A ball bearing of 50 x 65 x 7 mm sits in the aluminium end plate of a robot's motor. Its outer ring stands 0.1 mm out of the seat. Something has to clamp that ring against the seat's floor, because the gear pushes the shaft with up to 615 N in either direction.

The plate offers six M3 threads on a 74 mm circle around the bearing. Touch only the outer ring, whose face runs from 58 to 65 mm in diameter. A shaft shoulder 54 mm across turns inside it. The rotor turns 10 mm in front of the plate, and screw heads count toward that room.

The space is closed and dry, with magnets close by, so no loose chips or burrs. 400 a year.

A flat ring does the whole job: screwed down, it closes the 0.1 mm gap and holds the bearing by that preload. It is laser cut from 2 mm DC01 sheet, tumbled to remove burrs that the magnets could pull in, and zinc plated.

The bore is 61 mm. It overlaps the bearing's outer ring by 2 mm all round, yet stays 1.5 mm outside that ring's inner edge and 3.5 mm clear of the turning shoulder.

The outside is 82 mm, which leaves 2.3 mm of metal beyond the 3.4 mm screw holes. Six screws share the 615 N at about 103 N each, and lie close enough to press the ring down evenly. With M3 button heads, 1.65 mm high, the stack stands under 4 mm from the plate, well short of the rotor.

CAD program (CadQuery, mm):

```python
"""Large bearing retainer.

z runs along the motor's axis from the output face of the joint's housing, so the ring lies at z = 126.9 to 128.9.
Its upper face presses on the bearing; the screw heads and the rotor are below it.
"""

import cadquery as cq

CLEAR = {2.5: 2.9, 3: 3.4, 4: 4.5, 5: 5.5, 6: 6.6, 8: 9, 12: 13.5}
BALL_W = 7
RETAINER_T, RETAINER_NIP, RETAINER_SCREWS = 2, 0.1, 6  # the rear bearing stands this far out of its seat, so that the retainer clamps it

# axes 1 and 2
spline_w = 22
ring_z, ring_w = 20, 20
stack, winding = 37, 7
ball_d = 65

# stations along the axis
ring_end = ring_z + ring_w
can_z = ring_end + spline_w
floor_z = can_z + 2 + BALL_W
stack_z = floor_z + 2 + winding
plate_z = stack_z + stack + winding + 5
fixed_z = plate_z - RETAINER_NIP

face = fixed_z - RETAINER_T
result = (
    cq.Workplane("XY", origin=(0, 0, face))
    .circle((ball_d + 17) / 2)
    .circle((ball_d - 4) / 2)
    .polarArray((ball_d + 9) / 2, 180 / RETAINER_SCREWS, 360, RETAINER_SCREWS)
    .circle(CLEAR[3] / 2)
    .extrude(RETAINER_T)
)
```
